The quadcopter stands on four of these, one under each arm, so 40,000 are needed a year. Datum: the underside of the arm, on its middle line; x along the arm, z up; mm.

- The arm is 12 wide. On one side an ear widens it to y = -13.5.
- Two M3 screws come down through the ear at (±4.25, -9.8) and end at z = -5. They must find a thread in the foot and may not touch the ground.
- An antenna and its tie hang 5.8 below the arm nearby, and must stay at least 2 off the ground.
- In a bad landing one foot takes the whole weight, 27 N.
- It lands on grass, soil and paving.

The hanging antenna asks for at least 7.8 mm of height, and 8 mm sheet gives it 2.2 mm of clearance. I rout the foot from phenolic laminate: 27 N is small for a solid block, and a worn foot costs little to replace.

It is 29 mm long and 24.8 mm wide, so it reaches under both the arm and the ear. The outer corners are rounded at 5 mm.

A thread cut in laminate would soon wear out, so the screws pull on steel nuts pressed in from below. Each nut has a 4.2 mm hole and a pocket 6.8 mm wide and 5 mm deep. That leaves 3 mm of sheet under the clamp, and the screw ends stay inside the pocket, 3 mm above the ground. The pockets have 1.7 mm between them and 1.6 mm to the edge.

The model, in FreeCAD:

```python
"""Foot. Here z = 0 is the ground; the brief's datum, the underside of the arm, is at z = 8."""

import FreeCAD as App
import Part
from FreeCAD import Vector

ARM_T = 8
FOOT_T = ARM_T  # cut from the arms' sheet
PRESS_HOLE = 4.2
EAR_V = -9.8
EAR_PITCH = 8.5
FOOT_L, FOOT_OUT, FOOT_IN, FOOT_R = 29, 10, -14.8, 5
NUT_POCKET_D, NUT_POCKET = 6.8, FOOT_T - 3


def both_sides(half):
    return half + [(-x, y) for x, y in reversed(half)]


def pair(point):
    return [(-point[0], point[1]), point]


corners = both_sides([(FOOT_L / 2 - 6.5, FOOT_IN), (FOOT_L / 2, 0), (FOOT_L / 2, FOOT_OUT)])
points = [Vector(x, y, 0) for x, y in corners]
foot = Part.Face(Part.makePolygon(points + points[:1])).extrude(Vector(0, 0, FOOT_T))
foot = foot.makeFillet(FOOT_R, [e for e in foot.Edges if e.BoundBox.ZLength > FOOT_T / 2])

for x, y in pair((EAR_PITCH / 2, EAR_V)):
    foot = foot.cut(Part.makeCylinder(PRESS_HOLE / 2, FOOT_T, Vector(x, y, 0)))
    foot = foot.cut(Part.makeCylinder(NUT_POCKET_D / 2, NUT_POCKET, Vector(x, y, 0)))

result = foot
Part.show(result)
```
